Front half of the upright body of a hand pipette. Heights are from the bench, other distances from the vertical plunger axis.
- The ejector sleeve, 14.4 mm across, slides out 42.5 mm ahead and 105.3 mm up, pointing 20° below level.
- The rear shell meets this part on the body's widest line, 3.5 mm behind the axis at 55 mm up and 7.5 mm at 102 mm. Splashes must stay out.
- The cap's edge is 129 mm up at the axis and 117 mm up 23 mm ahead. The base's edge is 28 mm up at the sides, 68 mm in front. A tongue on the base rises 1.5 mm above this edge, inside this part; at the sides it reaches into the wall.
- Bracket ears with holes 2.4 mm wide stand 9.6 mm to each side, 101 mm up, front faces 11.5 mm ahead. They take 50 N backwards.
- Pump ears, same holes: 13.5 mm to each side, 36.5 mm up, 1 mm ahead; 60 N down.
- The pump's shelf, 91 mm up, ends 8.5 mm ahead and needs steadying.
- Falls of 0.8 m; 20,000 a year.

The part must close the body, let the sleeve slide and hold two inner units. I mould it in ABS, which is tough in a fall, with a 2 mm wall.

Because the seam follows the widest line, the sides draw forward without an undercut. Along the seam the wall is cut back from inside to a 0.9 mm skin, 1.5 mm long. The rear shell's lap lies behind it, so a splash finds no straight way in.

The mouth is 15.1 mm across, which leaves at least 0.35 mm round the sleeve.

Two upper bosses end at the bracket's ears, with 1.75 mm holes for 2.2 mm tapping screws from behind. The lower screws come from the front, where the base hides them. Their heads sit in wells with 2 mm of plastic between head and ear. A rib ties each lower boss to the side wall, because the pump's 60 N arrives there, 30 N a side.

Two more ribs end 0.1 mm ahead of the shelf and steady it.

CAD program (build123d, mm):

```python
"""Front shell."""

import functools
import math
from build123d import *

FORM = [
    (0, -34, 11, 18.5, 24.5, 7, 27, 25, 21),
    (5, -35.5, 12, 19, 25.5, 7, 28, 28, 23),
    (11, -37.5, 13, 19, 26, 7, 29, 37, 27),
    (17, -38.5, 13, 19, 25.5, 5, 29, 41, 27),
    (24, -37.5, 13, 18.5, 25, 2, 26.5, 39.5, 23.5),
    (31, -36, 12.5, 17, 22, 2.5, 23, 35.5, 20.5),
    (36, -34.5, 12.5, 16, 19.5, 4, 20.5, 25, 16),
    (41, -33, 12, 15.5, 18, 5, 18.5, 18, 13),
    (50, -31, 11, 15, 17, 5.5, 17.5, 17, 12),
    (60, -28, 8.5, 14.5, 17, 6, 18, 18, 12),
    (70, -25, 6, 14.5, 18, 7, 19.5, 19, 12.5),
    (80, -23.5, 5.5, 14.5, 19, 7.5, 21, 20.5, 13),
    (88, -23.5, 5.5, 14.5, 19.5, 8.5, 21.5, 21.5, 13.5),
    (93.5, -24.5, 5.5, 14.5, 19.5, 9, 21.5, 22, 14),
    (95.5, -31, 3.5, 13, 19.5, 9, 21.5, 22, 14),
    (96, -43, 2.5, 9.5, 19.5, 9, 21.5, 22, 14),
    (99.5, -48, 8.5, 11.5, 19.5, 9, 21.5, 22, 14),
    (106, -52, 10.5, 13, 19.5, 9, 21.5, 22, 14),
    (111.5, -52, 8.5, 12.5, 19, 9, 21.5, 22, 14),
    (115.5, -47, 4, 12, 18.5, 8.5, 20.5, 22, 14),
    (119.5, -40.5, 4, 11.5, 17.5, 8, 19.5, 22, 14),
    (123.5, -35, 4, 11.5, 16.5, 7, 18, 22, 14),
    (128, -26.5, 4, 11, 15.5, 6, 16.5, 22.5, 14.5),
    (132, -18, 3.5, 10.5, 14, 3, 15.5, 20, 12),
    (135.5, -13.5, 3, 8, 11, 1, 12.5, 13, 8),
    (137.5, -8, 2, 4.5, 6, 0, 6.5, 7, 4),
]
WALL = 2
LAP = 1.5
GAP = 0.1
SEAM = [(0.5, 0), (0.5, 26), (2.5, 38), (3.5, 55), (5.5, 79), (7.5, 102), (6.5, 118), (4.5, 129), (2, 140)]  # x, z: along the widest line
BASE_RIM = [(-25.5, 0, 68), (-24.5, 7, 65.5), (-23.5, 12, 56), (-21, 15, 45), (-16.5, 17, 38.5), (-9, 21, 33.5), (0.5, 24.5, 28),
            (9, 28, 19), (21, 28, 12.5), (33, 19, 11.5), (35, 0, 11.5)]  # where base and shells meet, from nose to heel
FLANK = [(27, 24.2), (32.5, 21.1), (37, 17.2), (41, 15.2)]  # z, y: between them the base's tongue lies in a rebate, which also passes the lower bosses
CAP_RIM = [(-44, 130), (-34.5, 123), (-28.5, 119), (-23, 117.3), (-16, 119.5), (-11, 124.5), (-6.5, 128), (0, 129)]  # x, z
DECK_Z = 129
TOP_SCREW_Y = 9.6
TOP_SCREW_Z = 101
EAR_X = -11.5
LOW_SCREW_Y, LOW_SCREW_Z = 13.5, 36.5  # lower shell screws, through the pump's ears
PILOT, PASS, BOSS = 1.75, 2.4, 4.6  # holes and boss for 2.2 tapping screws
RIB = 1.1
SIDES = (1, -1)
MOTOR_Z = 91
SHELF_X = (-8.5, 16.5)
MOUTH, DROOP, MOUTH_D = (-42.5, 0, 105.3), 20, 15.1
NOSE = Plane(MOUTH, x_dir=(0, 0, 1), z_dir=(-1, 0, 0)).rotated((0, -DROOP, 0))
CUT, KEEP = Mode.SUBTRACT, Mode.INTERSECT


def rod(d, start, end, draft=0.0):
    """A pin or hole between two points, which narrows by its draft."""
    way = Vector(end) - Vector(start)
    less = way.length * math.tan(math.radians(draft))
    place = Plane(start, z_dir=way)
    return Solid.make_cone(d / 2, d / 2 - less, way.length, place) if draft else Solid.make_cylinder(d / 2, way.length, place)


def block(x, y, z):
    """A box between limits."""
    return Solid.make_box(x[1] - x[0], y[1] - y[0], z[1] - z[0], Plane((x[0], y[0], z[0])))


def both_sides(half):
    """An outline from its +y half."""
    return [*half, *((p[0], -p[1], *p[2:]) for p in half[::-1] if p[1])]


def loop(half):
    """A smooth closed curve through the points of its +y half."""
    points = both_sides(half) + half[:1]
    return Edge.make_spline(points, [(0, half[1][1], 0)] * 2, parameters=list(range(len(points))), scale=False)


def subdivide(line, closed=False):
    ring = line[-1:] * closed + line + line[:closed]
    inner = [p for a, b, c in zip(ring, ring[1:], ring[2:]) for p in ((a + b * 6 + c) / 8, (b + c) / 2)]
    return inner if closed else [line[0], (line[0] + line[1]) / 2, *inner, line[-1]]


def sculpt(cage, inset=0):
    """The smooth solid in a cage of rings, with flat ends; inset gives the room behind a wall."""
    rings = [subdivide(subdivide(ring, True), True) for ring in cage]
    net = list(zip(*(subdivide(subdivide(list(line))) for line in zip(*rings))))
    rows = []
    for below, row, above in zip(net[:1] + net, net, net[1:] + net[-1:]):
        points = [p - (row[(k + 1) % len(row)] - row[k - 1]).cross(above[k] - below[k]).normalized() * inset for k, p in enumerate(row)]
        if inset and (row is below or row is above):
            points = [Vector(p.X, p.Y, row[0].Z - inset) for p in points]
        rows.append(points[-2:] + points[:-1])
    side = Face.make_surface_from_array_of_points(rows, tol=0.03)
    return Solid(Shell([side, *(Face(Wire([e])) for e in side.edges() if e.is_closed)])).fix()


@functools.cache
def form(inset=0):
    cage = []
    for z, front, nose, cheek, flank, widest, half, back, rump in FORM:
        reach = 0.3 * half
        flank_x = max(-10, (front + widest - reach) / 2)
        ring = [(back, rump), (widest + reach, half), (widest - reach, half), (flank_x, flank), ((front + flank_x) / 2, cheek), (front, nose)]
        cage.append([Vector(x, y, z) for x, y in both_sides(ring)])
    return sculpt(cage, inset)


def before_snout(shift=0):
    return NOSE * block((-16, 20), (-20, 20), (shift, 20))


def behind_seam(shift=0):
    with BuildPart() as room:
        with BuildSketch(Plane.XZ):
            with BuildLine():
                Spline(SEAM)
                Polyline(SEAM[-1], (SEAM[-1][0], 170), (90, 170), (90, -30), (SEAM[0][0], -30), SEAM[0])
            make_face()
        extrude(amount=60, both=True)
    return Pos(X=shift) * room.part


def cap_rim():
    return Edge.make_spline(CAP_RIM, [(1, -0.7), (1, 0)])


def above_cap_rim(shift=0):
    with BuildPart() as room:
        with BuildSketch(Plane.XZ):
            with BuildLine():
                add(cap_rim())
                Polyline(CAP_RIM[-1], (90, DECK_Z), (90, 170), (CAP_RIM[0][0], 170), CAP_RIM[0])
            make_face()
        extrude(amount=60, both=True)
    return Pos(Z=shift) * room.part


def below_base_rim(shift=0):
    """All under the rim, whose face runs level and square to the wall; shift moves it up and back."""
    rulings = [(min(max(x + 1, -5), 12), x, y, z) for x, y, z in BASE_RIM]
    edges = [loop([(pivot + (x - pivot) * k + shift, y * k, z + shift) for pivot, x, y, z in rulings]) for k in (0.1, 2)]
    return Solid.extrude(Face.make_surface_from_curves(*edges), (0, 0, -100))


def within_flanks(grow=0):
    outline = Face(Wire.make_polygon([(-30, y + math.copysign(grow, y), z + grow) for z, y in both_sides(FLANK)]))
    return Solid.extrude(outline, (31, 0, -0.8))


def ribs(x, length, height, y, z):
    """A pair of upright ribs about (y, z) and (-y, z), which thicken from their free edge at x toward a shell's wall."""
    with BuildPart() as blades:
        with BuildSketch(Plane.YZ.offset(x)):
            with Locations((y, z), (-y, z)):
                Rectangle(RIB, height)
        extrude(amount=length, taper=-0.55)
    return blades.part


with BuildPart() as shell:
    add(form())
    add(before_snout(), mode=CUT)
    fillet(shell.faces().filter_by(NOSE).edges(), 1.2)
    add(behind_seam(-GAP), mode=CUT)
    with BuildPart(mode=CUT):  # the room inside
        add(form(WALL))
        add(before_snout(-WALL), mode=CUT)
    with BuildPart(mode=CUT):  # rebate for the rear shell's lap
        add(form(0.9))
        add(behind_seam(-LAP - GAP), mode=KEEP)
    with BuildPart():  # screw bosses
        for s in SIDES:
            add(rod(BOSS + 0.6, (-42, s * TOP_SCREW_Y, TOP_SCREW_Z), (EAR_X, s * TOP_SCREW_Y, TOP_SCREW_Z), 0.6))
            add(rod(7.2, (-24, s * LOW_SCREW_Y, LOW_SCREW_Z), (-1, s * LOW_SCREW_Y, LOW_SCREW_Z), 0.6))
            add(Solid.make_wedge(1.8, 22, 7, 0.25, 0, 1.55, 7, Plane((-24, s * 19.5 - 3.5, LOW_SCREW_Z - 0.9), x_dir=(0, 0, 1), z_dir=(0, 1, 0))))
        add(ribs(SHELF_X[0] - GAP, -18, 5, 5, MOTOR_Z - 1.5))  # steady the pump's shelf
        add(before_snout(-WALL / 2), mode=CUT)
        add(form(1), mode=KEEP)
    for s in SIDES:
        add(rod(PILOT, (EAR_X, s * TOP_SCREW_Y, TOP_SCREW_Z), (EAR_X - 17, s * TOP_SCREW_Y, TOP_SCREW_Z), 0.5), mode=CUT)
        add(rod(4.8, (-20, s * LOW_SCREW_Y, LOW_SCREW_Z), (-3, s * LOW_SCREW_Y, LOW_SCREW_Z), 0.6), mode=CUT)
        add(rod(PASS, (-3, s * LOW_SCREW_Y, LOW_SCREW_Z), (0, s * LOW_SCREW_Y, LOW_SCREW_Z)), mode=CUT)
    add(NOSE * rod(MOUTH_D, (0, 0, 1), (0, 0, -WALL - 1)), mode=CUT)
    add([above_cap_rim(), below_base_rim()], mode=CUT)
    add(within_flanks(GAP) & below_base_rim(LAP + 2 * GAP), mode=CUT)  # rebate for the base's tongue

result = shell.part
```
